This part closes the underside of a servo, carries its circuit board and clamps its lead. Datum: middle of the underside, z up, y toward the lead.

The aluminium case above starts at z = 3.4. It is 29 x 13 with R1 corners; its walls are 1.2 thick, but 2.4 at the lead end. It has M1.4 threads, 4.5 deep, at (±4.7, ±12.7), in corner posts that leave 6.7 between them across. The screws are 6 long with heads 2.5 across and 0.5 high, which must not stand proud.

The board is 10.3 wide, its underside at z = 5.9. Its edges are bare at y = 6.3 for 4 mm. A foam pad above presses it down, and the case's shoulders stand 0.2 over those edges. The motor's tags reach down to z = 1.3 at (±3.2, -5.2).

The lead's rubber grommet has a neck 5.6 wide and 2.9 high. Squeeze it to 2.4 against the case's end wall, so that the lead bears a 20 N pull. Dry use; 20,000 a year.

Everything here faces up or down, so one moulding in PA6-GF30 does it without slides. Glass-filled nylon is stiff enough for the clamp and insulates the motor's tags, which clear the 1 mm floor by 0.3.

The lead's notch is 5.6 wide with its floor at z = 1. That leaves 2.4 below the case and gives the 0.5 squeeze.

Two tongues, 0.8 thick and 4 long, rise to z = 5.9 and carry the board by its bare edges. They also enter the case with 0.1 of play a side, and so locate the cover across. Thicker feet join them to the side walls. At the motor end a lip 0.7 high enters behind the case's wall.

The screws sit in recesses 0.6 deep, so the heads lie 0.1 below the surface. Each clamps a solid corner 2.8 high. The outside has 1 degree of draft and the room inside has 0.5.

The model, in build123d:

```python
"""Bottom cover."""

import math
from build123d import *

LENGTH, WIDTH, CORNER = 29, 13, 1
CASE_Z = 3.4
FLOOR = 1
DRAFT = 0.5
EDGE = 0.25
LEAD_IN = 0.15
LIP_T, LIP_H, LIP_PLAY, CASE_PLAY = 0.8, 0.7, 0.05, 0.1  # locating lip; LIP_PLAY only runs the notch on into the room, CASE_PLAY is the play a side of lip and tongues in the case
SCREW_X, SCREW_Y = 5, 12.8
SCREW_HOLE = 1.6
BOTTOM_X, BOTTOM_Y, BOTTOM_SEAT_D, BOTTOM_SEAT_Z = 4.7, 12.7, 2.7, 0.6
POST_R = 1.65
CORNERS, BOTTOM_CORNERS = ([(sx * x, sy * y) for sy in (-1, 1) for sx in (-1, 1)] for x, y in ((SCREW_X, SCREW_Y), (BOTTOM_X, BOTTOM_Y)))
CASE_WALL = 1.2
INNER_R = 0.4
POST_CORNER = 1.2
LEAD_WALL = 2.4  # the end wall is the upper jaw of the lead's clamp
SHOULDER_Y = 6.3
SHOULDER_L = 4
TONGUE_T = 0.8
BOARD_Z = 5.9
NOTCH_W = 5.6
NOTCH_Z = FLOOR
BASE = (Align.CENTER, Align.CENTER, Align.MIN)


def outline():
    with BuildSketch() as sketch:
        RectangleRounded(LENGTH, WIDTH, CORNER, rotation=90)
    return sketch.sketch


def corner_squares(reach, radius=None):
    """A square in each corner of the body that reaches so far inward of its point in CORNERS. The screws are at BOTTOM_CORNERS."""
    with BuildSketch() as sketch:
        with Locations(*[(x + math.copysign(reach, x), y + math.copysign(reach, y)) for x, y in CORNERS]):
            RectangleRounded(4 * reach, 4 * reach, radius or reach)
    return sketch.sketch


def room(side_wall, end_wall, post_corner=POST_R, lead_wall=None):
    """The inside of a case part, between its walls and corner posts."""
    near, far = end_wall - LENGTH / 2, LENGTH / 2 - (lead_wall or end_wall)
    with BuildSketch() as sketch:
        with Locations((0, (near + far) / 2)):
            Rectangle(WIDTH - 2 * side_wall, far - near)
        add(corner_squares(POST_R, post_corner), mode=Mode.SUBTRACT)
        on_walls = [v for v in sketch.vertices() if abs(v.X) > WIDTH / 2 - side_wall - 0.01 or not near + 0.01 < v.Y < far - 0.01]
        fillet(on_walls, INNER_R)
    return sketch.sketch


def at_height(sketch, z):
    return Pos(0, 0, z) * sketch


def lip(y, play):
    """Enters between two corner posts, against the end wall at y."""
    with BuildSketch() as sketch:
        with Locations((0, y - math.copysign(LIP_T / 2 + play, y))):
            RectangleRounded(2 * (SCREW_X - POST_R - play), LIP_T, LIP_T / 2 - 0.02)
    return sketch.sketch


with BuildPart() as cover:
    extrude(at_height(outline(), CASE_Z), amount=-CASE_Z, taper=2 * DRAFT)
    fillet(cover.edges().group_by(Axis.Z)[0], LEAD_IN)
    # screw recesses, room, tongues, lip and notch
    with Locations(*BOTTOM_CORNERS):
        Cylinder(BOTTOM_SEAT_D / 2, BOTTOM_SEAT_Z, align=BASE, mode=Mode.SUBTRACT)
    extrude(at_height(room(FLOOR, CASE_WALL, POST_CORNER, LEAD_WALL), CASE_Z), amount=FLOOR - CASE_Z, taper=DRAFT, mode=Mode.SUBTRACT)
    tongues = WIDTH - 2 * (CASE_WALL + CASE_PLAY) - TONGUE_T
    with BuildSketch(Plane.XY.offset(CASE_Z)):  # tongues enter the case and carry the board by its bare edges
        with Locations((-tongues / 2, SHOULDER_Y), (tongues / 2, SHOULDER_Y)):
            RectangleRounded(TONGUE_T, SHOULDER_L, EDGE)
    extrude(amount=BOARD_Z - CASE_Z, taper=DRAFT)
    with Locations((-tongues / 2 - EDGE, SHOULDER_Y, FLOOR), (tongues / 2 + EDGE, SHOULDER_Y, FLOOR)):
        Box(TONGUE_T + 2 * EDGE + 0.1, SHOULDER_L + 0.1, CASE_Z - FLOOR, align=BASE)
    extrude(at_height(lip(CASE_WALL - LENGTH / 2, CASE_PLAY), CASE_Z), amount=LIP_H, taper=4 * DRAFT)
    with Locations((0, CASE_WALL - LENGTH / 2 + CASE_PLAY + LIP_T, FLOOR)):
        Box(2 * (SCREW_X - POST_R) + 0.2, LIP_T + 0.3, CASE_Z - FLOOR, align=(Align.CENTER, Align.MAX, Align.MIN))
    with Locations((0, LENGTH / 2, NOTCH_Z)):  # its floor is the lower jaw of the lead's clamp
        Box(NOTCH_W, 2 * (LEAD_WALL + LIP_PLAY), CASE_Z - NOTCH_Z, align=BASE, mode=Mode.SUBTRACT)
    with Locations(*BOTTOM_CORNERS):
        Hole(SCREW_HOLE / 2)

result = cover.part
```
